We need something to lock a plastic control knob to a plain round potentiometer shaft, at any angle, without marking the shaft. It must slide on by hand, then hold 0.5 N m once an M3 nut is tightened to 0.25 N m from above.

Heights are from the knob's underside, on the shaft's axis. The shaft is 6 mm in diameter and ends at 10.5 mm; the threaded bush round it ends at 2.5 mm. The knob's socket is 8 mm wide at 3 mm, narrows evenly to 7.25 mm at 5.25 mm, and is then 7.2 mm or slightly more up to a web. The web lies between 13.2 and 15.2 mm and has a 3.4 mm hole. On it sit a 0.5 mm washer and the 2.4 mm nut. The knob's open top is at 19.3 mm. Indoor use, 3,000 a year.

Apart from its slits the part is round about one axis, so it is turned from free-cutting C360 brass bar, then slit twice with a saw. The crossing slits, 1 mm wide and 7 mm deep, make four jaws.

The bore is 6.05 mm, so it slides onto the shaft, and 7.8 mm deep, which clears the shaft's end by 0.3 mm. A 7 mm body leaves the jaws under 0.5 mm thick above the cone, so they close easily. The cone falls from 8 to 7 mm over 3 mm, a half-angle of 9.5°.

The nut pulls with 0.25 / (0.2 × 0.003) = 417 N. With friction of 0.15 to 0.2 the grip is about 0.6 N m, to be confirmed by test. The body stops 0.9 mm below the web, so the cone can still draw in. The 6 mm M3 stem passes the web, washer and nut with 0.2 mm to spare.

The model, in FreeCAD:

```python
"""Collet, stem up; z = 0 is its wide end, 3 mm above the knob's underside."""

import FreeCAD as App
import Part
from FreeCAD import Vector

M3 = 3
COLLET_D = 7
COLLET_L = 9.3
COLLET_BORE_L = 7.8
CONE_D = 8
CONE_L = 3
COLLET_BORE = 6.05
STEM_L = 6
STEM_CHAMFER = 0.4
SLIT_W = 1
SLIT_L = 7

section = Part.Face(Part.makePolygon([
    Vector(COLLET_BORE / 2, 0, 0),
    Vector(CONE_D / 2, 0, 0),
    Vector(COLLET_D / 2, 0, CONE_L),
    Vector(COLLET_D / 2, 0, COLLET_L),
    Vector(M3 / 2, 0, COLLET_L),
    Vector(M3 / 2, 0, COLLET_L + STEM_L - STEM_CHAMFER),
    Vector(M3 / 2 - STEM_CHAMFER, 0, COLLET_L + STEM_L),
    Vector(0, 0, COLLET_L + STEM_L),
    Vector(0, 0, COLLET_BORE_L),
    Vector(COLLET_BORE / 2, 0, COLLET_BORE_L),
    Vector(COLLET_BORE / 2, 0, 0),
]))
collet = section.revolve(Vector(0, 0, 0), Vector(0, 0, 1), 360)

slit_x = Part.makeBox(2 * CONE_D, SLIT_W, SLIT_L, Vector(-CONE_D, -SLIT_W / 2, 0))
slit_y = Part.makeBox(SLIT_W, 2 * CONE_D, SLIT_L, Vector(-SLIT_W / 2, -CONE_D, 0))
collet = collet.cut(slit_x.fuse(slit_y)).removeSplitter()

result = collet
Part.show(result)
```
